- Lid over the greased wedge in the middle of a gripper's top. It keeps dirt out and comes off for greasing. 600 a year.
- Datum: gripper axis and the floor of the body's recess; angles from one jaw.
- Recess: 34 diameter, 2 deep. Nothing may stand above it.
- Body threads: M2.5 at radius 11, at 60°, 180° and 300°. Jaws run 4 below the recess floor, so screws must end above that.
- Jaws at 0°, 120° and 240°: each has a block 12 wide that rises past the lid, and comes in to radius 17 when closed.
- The wedge rises to 0.5 below the floor. No load; oil mist.

This is a flat lid without load, so it is laser cut from 2 mm sheet, which fills the recess exactly. Stainless 304 stands the oil mist without a coating that opening would scratch.

Three flats, 15 mm from the axis, face the jaws and leave 2 mm to their blocks when closed. Between them the outline is round, 33.4 mm across. The 0.3 mm of room all round is for the cut edge, since the recess needn't centre the lid: countersunk screws do that.

The countersinks also keep the heads level with the top. M2.5 screws 5 mm long reach 3 mm below the recess floor and end 1 mm short of the jaws.

The part in build123d (millimetres):

```python
"""Cover."""

import math
from build123d import *

jaw_angles = (0, 120, 240)
ledge_angles = (60, 180, 300)
recess_d, cover_flat, cover_screw_r = 34, 15, 11
cover_d = recess_d - 0.6  # room for the cut edge, since the countersunk screws place it
cover_t, cover_hole_d, cover_sink_d = 2, 2.9, 5.6  # for ISO 10642 M2.5
OUTWARD = (Align.MIN, Align.CENTER)


def polar(r, angle, z=0):
    return r * math.cos(math.radians(angle)), r * math.sin(math.radians(angle)), z


def cover_outline():
    with BuildSketch() as outline:
        Circle(cover_d / 2)
        with PolarLocations(cover_flat, len(jaw_angles)):
            Rectangle(cover_d, cover_d, align=OUTWARD, mode=Mode.SUBTRACT)
    return outline.sketch


outline = cover_outline()
with BuildPart() as cover:
    extrude(outline, cover_t)
    with Locations([polar(cover_screw_r, a, cover_t) for a in ledge_angles]):
        CounterSinkHole(cover_hole_d / 2, cover_sink_d / 2, cover_t, 90)

result = cover.part
```
